A mower head hangs from an electric push rod by a pair of these lugs. The head must also float upward over stumps without moving the rod.

Measured from the rotor's axis, X forward and Z up:
- The head's curved steel roof has an outside radius of 96 mm about that axis.
- The rod's pin hangs at (5, 117). The rod pulls forward and 19.3° upward.
- While the head floats, the pin moves up to 38.3 mm backward along the rod's line.
- The pin is a 10 mm shoulder, 30 mm long, with a nut tight against its end. The nut must not clamp the pair.
- The rod, 20 mm across, has to pass between the two lugs.
- A stalled rod pulls 2,000 N, half on each lug.

Outdoor use, with vibration. Make 6 a year.

The pair must stay under 30 mm across and leave more than 20 mm between. I set two 4 mm plates 21 mm apart. That makes 29 mm, so the nut tightens on the shoulder and the pin stays loose. Plates of 5 mm would make 31 mm, and the nut would clamp them.

Each lug is laser-cut from S235, which welds to the roof. A slot 10.4 mm wide gives the pin 40 mm of travel along the rod's line, against the 38.3 needed. The head's weight holds the pin at the slot's front end.

There 1,000 N on 10 × 4 mm gives 25 MPa of bearing pressure. About 11 mm of metal lies ahead of the slot, so tear-out shear is 1,000 / (2 × 11 × 4) = 11 MPa.

The foot is cut to the roof's 96 mm radius and is about 95 mm long, which gives the weld a close fit and a long run.

The part in CadQuery (millimetres):

```python
"""Lift lug. X points forward and Z up; the origin is the robot's, so the rotor's axis lies at x = 240, z = 145."""

import math
import cadquery as cq

ROTOR = (240, 145)
LIFT_PIN = (245, 262)
ANCHOR_PIN = (425, 325)
FLOAT_SLOT = 40
LIFT_LUG_T = 4
HOOD_R = 93
HOOD_T = 3
ROD_WAY = cq.Vector(LIFT_PIN[0] - ANCHOR_PIN[0], 0, LIFT_PIN[1] - ANCHOR_PIN[1]).normalized()


def polar(radius, angle, centre=(0, 0)):
    return centre[0] + radius * math.cos(math.radians(angle)), centre[1] + radius * math.sin(math.radians(angle))


(x, z), slope = LIFT_PIN, math.degrees(math.atan2(ROD_WAY.z, ROD_WAY.x))
end_x, end_z = polar(FLOAT_SLOT, slope, LIFT_PIN)

hood = cq.Workplane("XZ").center(*ROTOR).circle(HOOD_R + HOOD_T).extrude(-LIFT_LUG_T)
slot = (
    cq.Workplane("XZ", origin=(x, 0, z))
    .transformed(rotate=(0, 0, slope))
    .center(FLOAT_SLOT / 2, 0)
    .rect(FLOAT_SLOT + 10, 10.4)
    .extrude(-LIFT_LUG_T)
    .edges("|Y")
    .fillet(5)
)
lug = (
    cq.Workplane("XZ")
    .polyline([(end_x - 26, 215), (end_x - 15, end_z + 11), (x + 10, z + 17), (x + 38, 215)])
    .close()
    .extrude(-LIFT_LUG_T)
    .edges("|Y and (not <Z)")
    .fillet(11)
    .cut(hood)
    .cut(slot)
)

result = lug
```
